A small rover's caster has a fixed plate above and a swivelling fork below, with a ring of loose 2.5 mm balls between them that carries the weight; this pin, 4,000 a year, keeps the two together when the rover is lifted or dropped, and must never clamp the swivel. At the centre the plate is 1 mm thick with a 3.6 mm hole, and the rover's deck lies 1.2 mm above its upper face. The fork's crown, also 1 mm thick, has a 5.25 mm hole and runs 0.33 mm below the plate when loaded; the caster's wheel passes 7 mm below the crown, and the balls sit in a groove 1 mm deep that they must not leave.

The danger is that closing the joint squeezes the race, so the pin has a shoulder that fixes the gap, whatever force sets the end. The 5 mm shank is 1.63 mm long: 0.33 mm of gap, 1 mm of fork and 0.3 mm of play. With that play the fork turns freely, yet drops too little for the balls to leave their groove.

Above the shoulder a 3.5 mm neck passes through the plate. Its tail is drilled 2.5 mm wide, so only a thin ring has to roll over, at a low force. The rolled head is 5.5 mm across and 0.6 mm high, which leaves 0.6 mm under the deck. The program draws the pin with this head already rolled. It is turned with a straight 3.5 mm tail instead, which passes the plate's hole and stands about 2.2 mm above the plate: the head's 10.6 mm³ over the ring's 4.71 mm². The 2.5 mm hole is then drilled about 2.7 mm deep at full width. The head below the fork is 8 mm across, well over the 5.25 mm hole, and 1.2 mm thick.

It is turned from bar, since the shoulder's length matters most and turning holds it. The steel is a soft cold-heading grade, C10C, which rolls over without cracking.

The part in build123d (millimetres):

```python
"""Kingpin. A semi-tubular rivet: its hollow tail rolls over the plate, and its shoulder keeps its size, so that the fork swivels freely. Drawn as set, with the tail rolled over; z = 0 is the upper face of the head below the fork"""

import math
from build123d import *

LEAD_IN, DRILL_POINT = 0.3, math.tan(math.radians(59))
CASTER_T = 1
BALL_D = 2.5
RACE_PLAY = 0.03
CONE_DEPTH = 1.2
CUP_DEPTH = 1
KINGPIN_D = 5
KINGPIN_TENON = 3.5
KINGPIN_HEAD = (8, 1.2)
KINGPIN_SET = (5.5, 0.6)
SWIVEL_FLOAT = 0.3
KINGPIN_HOLLOW = (2.5, 1.1)  # its diameter and its depth under the rolled head's face
CUP_FLOOR = -CASTER_T - BALL_D - RACE_PLAY
CROWN_Z = CUP_FLOOR + CUP_DEPTH
UP = (Align.CENTER, Align.CENTER, Align.MIN)
DOWN = (Align.CENTER, Align.CENTER, Align.MAX)


def outline(points, plane=Plane.XY):
    """A polygon on a plane; a third number rounds that corner."""
    with BuildSketch(plane) as shape:
        with BuildLine():
            Polyline([p[:2] for p in points], close=True)
        make_face()
        for x, y, radius in (p for p in points if len(p) > 2):
            fillet(shape.vertices().sort_by_distance((x, y, 0))[0], radius)
    return shape.sketch


KINGPIN_SHOULDER = -CONE_DEPTH - CROWN_Z + SWIVEL_FLOAT
head = KINGPIN_HEAD
steps = [(KINGPIN_D, KINGPIN_SHOULDER), (KINGPIN_TENON, CASTER_T)]
set_head = KINGPIN_SET
hollow = KINGPIN_HOLLOW

with BuildPart() as pin:
    Cylinder(head[0] / 2, head[1], align=DOWN)
    chamfer(pin.edges().sort_by(Axis.Z)[0], head[1] / 3)
    z = 0
    for diameter, length in [*steps, set_head] if set_head else steps:
        with Locations((0, 0, z)):
            Cylinder(diameter / 2, length, align=UP)
        z += length
    chamfer(pin.edges().sort_by(Axis.Z)[-1], LEAD_IN)
    if hollow:
        radius, floor = hollow[0] / 2, z - hollow[1]
        revolve(outline([(0, z), (radius, z), (radius, floor), (0, floor - radius / DRILL_POINT)], Plane.XZ), Axis.Z, mode=Mode.SUBTRACT)

result = pin.part
```
